Each fork of a pallet truck stands on a roller arm that a push rod swings down. Two equal side plates make one arm. 480 plates a year.

Origin: the arm's pivot. X points to the roller, Y upward.

- Pivot pin, 20 diameter, at (0, 0), and roller axle, 20 diameter, at (140, 0). Neither may turn or drift in the arm.
- Push-rod pin at (0, 40). It turns in a flanged bush, 18 outside.
- A cross tube, 32 outside, is welded between the two plates at (62, 6).
- Across the fork, each plate has the space from 49 to 65 off the middle.
- With the fork lowered, the underside of the fork's top is 54 above the pivot and the floor 26 below it.
- The roller has a radius of 37 and must touch the floor first.
- Worst load per arm: 12 kN at the roller, balanced by 42 kN at the rod.

Three pins at the corners of a triangle suggest a solid triangular plate. I draw it as the hull round three discs, of radius 19 at the pivot, 20 at the axle and 13 at the rod pin. The top then reaches 53 and the underside 19, inside the room given, and the roller stands 17 proud.

At 15 thick it leaves 1 of side play. Just ahead of the pivot's bore a plate carries 6 kN × 130 mm = 780 Nm on a height of 70. Even with 5 taken off the thickness for a cross hole, that is 95 MPa. The weakest spot is the rod pin's eye, with only 4 of wall round the bush. With the fork fully raised, the arm slopes down by 51° and the level rod pushes towards that wall, with 21 kN on each plate. Only the outer side of the bore is as thin as 4 × 15, for the other runs into the body of the arm. Even if both were that thin, it would be 175 MPa, half of the yield of 355, so laser-cut S355 is enough.

Spring pins of 5 hold pivot and axle, through holes at mid-thickness. The axle's hole runs straight up. The pivot's is slanted at 45°, because straight up it would run into the rod pin's bush; this way it can be drilled, and the pin driven, right through.

The bores are reamed in pairs once the arm is welded, and chamfered by 0.5.

The model, in OpenSCAD:

```openscad
// Arm plate.

$fn = 96;

LEAD_IN = 0.5;
ARM = 140;
ARM_LEVER = 40;
BUSH_OD = 18;
PIVOT_D = 20;
ARM_T = 15;
SPRING_PIN = 5;
PIVOT_PIN_TURN = 45;  // at that slant the pivot's pin can be driven right through
eps = 0.01;

module disc(x, y, r) {
    translate([x, y]) circle(r);
}

// A hole through the plate along Z, with chamfers at both ends.
module bore(d, p) {
    translate(p) {
        cylinder(d = d, h = ARM_T + 2 * eps, center = true);
        for (side = [0, 1])
            mirror([0, 0, side])
                translate([0, 0, -ARM_T / 2 - eps])
                    cylinder(r1 = d / 2 + LEAD_IN + eps, r2 = d / 2 - LEAD_IN, h = 2 * LEAD_IN + eps);
    }
}

// A hole across the plate, in its middle plane, at an angle from X.
module pin_hole(p, angle, length) {
    translate(p)
        rotate([0, 90, angle])
            cylinder(d = SPRING_PIN, h = length, center = true);
}

difference() {
    linear_extrude(ARM_T, center = true)
        hull() {
            disc(0, 0, 19);
            disc(ARM, 0, 20);
            disc(0, ARM_LEVER, 13);
        }
    bore(PIVOT_D, [0, 0, 0]);
    bore(PIVOT_D, [ARM, 0, 0]);
    bore(BUSH_OD, [0, ARM_LEVER, 0]);
    pin_hole([ARM, 0, 0], 90, 50);
    pin_hole([0, 0, 0], 90 + PIVOT_PIN_TURN, 64);
}
```
